On top of a field robot's cover sits a mount for two sealed cameras, one looking forward and one back, plus a compass module of 16 × 26 × 5 mm that must stay dry. From the centre of the cover's flat top, the cameras pivot 34 mm to the front and rear, 44 mm up. Each is 45.5 mm wide, with a 12 mm radius around its pivot, and has an M4 thread on the pivot and an M3 thread 8.5 mm from it on both sides. They tilt from 20 to 60 degrees down and are then clamped. The cover has 3.4 mm holes at (±25, ±12), screwed from inside, an 18 mm hole for leads at (-8, 0) and a 2 mm foam seal to be squeezed to 1.4 mm. A lid, 64 × 88 mm, closes the top at 58.4 mm, with 3.4 mm holes at (±26.5, ±33). Camera leads pass sealing grommets for 10 mm holes in a 2.5 mm wall. Ten a year, outdoors.

A closed room, four cheeks and curved slots in one body suit printing in PA12 at ten a year; milling would need several set-ups.

The middle is a box 62 × 41 mm around a room of 40 × 36 mm, open below over the lead hole. Its 3 mm roof carries the compass. The end walls are 2.5 mm thick, as the grommets need, with a 10 mm hole in each.

From the box, cheeks 8 mm thick reach out to 84 mm overall. They stand 46 mm apart, which leaves each camera 0.25 mm a side. Every cheek has a 4.2 mm pivot hole and an arc slot at 8.5 mm radius for the clamp screw, and the slot's ends stop the tilt at 20 and 60 degrees.

Below, a 4 mm floor widens the sealing face to 48 mm. Four heels 1.4 mm high stand on the cover and set the foam's squeeze. Heels and cheek tops have 4 mm holes, 7.5 mm deep, for M3 heat-set inserts, since threads in nylon wear out.

The model, in OpenSCAD:

```openscad
// Camera head. z = 0 is its sealing face, 1.4 mm above the cover's top; the heels reach down to the cover.
// COVER_TOP, HEAD_Z, LEAD_Z and PIVOT_Z are heights above the ground that the robot stands on.

$fn = 96;
eps = 0.01;

CLEAR_3 = 3.4;  // clearance hole

function paired(points) = [for (p = points, s = [1, -1]) [s * p[0], p[1]]];

COVER_TOP = 440;
INSERT_D = 4;
INSERT_L = 6;
FOAM_GAP = 1.4;
HEEL_D = 7;
HEAD = [62, 84, 57];
HEAD_Z = COVER_TOP + FOAM_GAP;
CHEEK_GAP = 46;
HEAD_FLOOR_L = 48;
HEAD_FLOOR_T = 4;
HEAD_CORE_L = 41;
HEAD_ROOM = [40, 36, 54];
CHEEK_LEAD = 1;
LEAD_HOLE = 10;
LEAD_Z = 455;
LID_HOLES = paired([[26.5, 33], [26.5, -33]]);
HEAD_HOLES = paired([[25, 12], [25, -12]]);
PIVOT_Y = 34;
PIVOT_Z = 484;
TILT_RANGE = [20, 60];
CLAMP_R = 8.5;
PIVOT_HOLE = 4.2;

pivot_z = PIVOT_Z - HEAD_Z;
insert_depth = INSERT_L + 1.5;

function polar(r, a) = r * [cos(a), sin(a)];

module rounded_rectangle(x, y, r) {
    offset(r = r) square([x - 2 * r, y - 2 * r], center = true);
}

// Slot of width w along an arc of radius r, clockwise from angle a to angle b
module arc_slot(r, a, b, w) {
    n = 48;
    polygon(concat(
        [for (i = [0:n]) polar(r + w / 2, a + (b - a) * i / n)],
        [for (i = [1:n - 1]) polar(r, b) + polar(w / 2, b - 180 * i / n)],
        [for (i = [0:n]) polar(r - w / 2, b + (a - b) * i / n)],
        [for (i = [1:n - 1]) polar(r, a) + polar(w / 2, a + 180 - 180 * i / n)]
    ));
}

// The pivots of both cameras, and the slots whose ends stop their tilt.
module tilt_holes() {
    spare = (CLEAR_3 - 3) / 2 / CLAMP_R * 180 / PI;
    for (side = [0, 1])
        mirror([side, 0])
            translate([PIVOT_Y, 0]) {
                circle(d = PIVOT_HOLE);
                arc_slot(CLAMP_R, -90 - TILT_RANGE[0] - spare, -90 - TILT_RANGE[1] + spare, CLEAR_3);
            }
}

module head_profile() {
    difference() {
        rounded_rectangle(HEAD[0], HEAD[1], 2);
        square([CHEEK_GAP, HEAD[1] + 2 * eps], center = true);
        // lead-in chamfers at the cheeks' ends
        for (x = [-1, 1], y = [-1, 1])
            translate([x * CHEEK_GAP / 2, y * HEAD[1] / 2])
                circle(r = CHEEK_LEAD, $fn = 4);
    }
    square([HEAD[0], HEAD_CORE_L], center = true);
}

module camera_head() {
    difference() {
        union() {
            linear_extrude(height = HEAD[2]) head_profile();
            translate([-HEAD[0] / 2, -HEAD_FLOOR_L / 2, 0])
                cube([HEAD[0], HEAD_FLOOR_L, HEAD_FLOOR_T]);
            // heels
            for (p = HEAD_HOLES)
                translate([p[0], p[1], -FOAM_GAP])
                    cylinder(d = HEEL_D, h = FOAM_GAP + 1);
        }

        // room
        translate([0, 0, -eps])
            linear_extrude(height = HEAD_ROOM[2] + eps)
                rounded_rectangle(HEAD_ROOM[0], HEAD_ROOM[1], 3);

        translate([0, 0, pivot_z])
            rotate([90, 0, 90])
                linear_extrude(height = HEAD[0] + 2, center = true)
                    tilt_holes();

        // lead hole
        translate([0, 0, LEAD_Z - HEAD_Z])
            rotate([90, 0, 0])
                cylinder(d = LEAD_HOLE, h = HEAD[1], center = true);

        // inserts
        for (p = HEAD_HOLES)
            translate([p[0], p[1], -FOAM_GAP - eps])
                cylinder(d = INSERT_D, h = insert_depth + eps);
        for (p = LID_HOLES)
            translate([p[0], p[1], HEAD[2] - insert_depth])
                cylinder(d = INSERT_D, h = insert_depth + eps);
    }
}

camera_head();
```
